- A reduction wheel used in two places in a small servo, so 400,000 a year. Datum: its axis and underside.
- Place one: driven 40:9 by a 9-tooth pinion, module 0.3, shift +0.4, 7.35 mm away, at up to 3,490 rpm. A 3.6 mm shaft stands 8.1 mm away.
- Place two: driven 4:1 by a 10-tooth pinion, module 0.3, shift +0.4, 7.5 mm away. Another wheel turns 1.15 mm above the datum; float can bring them 0.2 mm closer.
- The case is 12.9 mm wide inside.
- In both places it carries the next pinion, made separately and pressed in from above. That pinion's stub has 10 teeth, module 0.3, shift +0.4, root 2.49 mm, tips turned to 3.30 mm, and is 0.8 mm long.
- Worst torque: 0.058 N·m, passed on to the stub. Greased.

Both places need 40 teeth at module 0.3, so one part serves both. A profile shift of -0.4 matches the pinions' +0.4 and keeps the standard centre distances. The tips measure 12.34 mm, which clears the 3.6 mm shaft by 0.13 mm.

The face is 0.8 mm, the stub's length, and leaves 0.15 mm to the next wheel at the worst float. The worst tooth load is 0.058 / 0.006 = 9.7 N. With a form factor near 0.3, that is about 135 MPa at the root, within what brass C360 takes.

Blanks are turned from bar, the hole is broached and the teeth are hobbed. The hole is toothed like the stub, so flanks carry the torque. Only the stub's tips are tight, by 0.015 mm, and the roots have room. A countersink on the upper face leads the stub in.

The part in CadQuery (millimetres):

```python
"""First wheel."""

import math
import cadquery as cq


class Gear:
    def __init__(self, module, teeth, shift, tip, thinning=0.015):
        self.module = module
        self.teeth = teeth
        self.shift = shift
        self.tip = tip
        self.thinning = thinning


PRESSURE_ANGLE = 20
PINION_1 = Gear(0.3, 10, 0.4, 3.82)
WHEEL_1 = Gear(0.3, 40, -0.4, 12.34, thinning=0.03)


class Cluster:
    def __init__(self, wheel, pinion, face, stub):
        self.wheel = wheel
        self.pinion = pinion
        self.face = face
        self.stub = stub


GEAR_1 = Cluster(WHEEL_1, PINION_1, face=0.8, stub=3.3)
STUB_PRESS = 0.015
STUB_ROOT_PLAY = 0.15
STUB_SINK = 0.1


def polar(radius, degrees):
    return radius * math.cos(math.radians(degrees)), radius * math.sin(math.radians(degrees))


def root_diameter(gear):
    return gear.module * (gear.teeth - 2.5 + 2 * gear.shift)


def half_tooth(gear, radius):
    """Half the angle that an involute tooth spans at this radius."""
    pressure, pitch_r = math.radians(PRESSURE_ANGLE), gear.module * gear.teeth / 2
    thickness = gear.module * (math.pi / 2 + 2 * gear.shift * math.tan(pressure)) - gear.thinning
    roll = math.acos(min(1, pitch_r * math.cos(pressure) / radius))
    return math.degrees(thickness / 2 / pitch_r + math.tan(pressure) - pressure - math.tan(roll) + roll)


def tooth_outline(gear, root=None, tip=None):
    """Spur teeth between two diameters, with one tooth on the x axis."""
    root_r, tip_r = (root or root_diameter(gear)) / 2, (tip or gear.tip) / 2
    start_r = max(root_r, gear.module * gear.teeth / 2 * math.cos(math.radians(PRESSURE_ANGLE)))
    flank = [(r, half_tooth(gear, r)) for r in (start_r, start_r + 0.4 * (tip_r - start_r), tip_r)]
    foot, land, pitch = flank[0][1], flank[-1][1], 360 / gear.teeth
    outline = cq.Workplane("XY").moveTo(*polar(root_r, -foot))
    for middle in (k * pitch for k in range(gear.teeth)):
        if start_r > root_r:
            outline = outline.lineTo(*polar(start_r, middle - foot))
        outline = (
            outline
            .threePointArc(*(polar(r, middle - half) for r, half in flank[1:]))
            .threePointArc(polar(tip_r, middle), polar(tip_r, middle + land))
            .threePointArc(*(polar(r, middle + half) for r, half in flank[1::-1]))
        )
        if start_r > root_r:
            outline = outline.lineTo(*polar(root_r, middle + foot))
        outline = outline.threePointArc(*(polar(root_r, middle + a) for a in (pitch / 2, pitch - foot)))
    return outline.close()


def stub_socket(cluster):
    """The toothed hole of a wheel, tight on the tips of its pinion's stub and size for size on the flanks."""
    return tooth_outline(cluster.pinion, root_diameter(cluster.pinion) + STUB_ROOT_PLAY, cluster.stub - STUB_PRESS)


cluster = GEAR_1

sink_r = (cluster.stub + STUB_SINK) / 2
sink = cq.Solid.makeCone(0, sink_r, sink_r, pnt=cq.Vector(0, 0, cluster.face - sink_r))

result = (
    tooth_outline(cluster.wheel)
    .extrude(cluster.face)
    .cut(stub_socket(cluster).extrude(cluster.face))
    .cut(cq.Workplane(obj=sink))
)
```
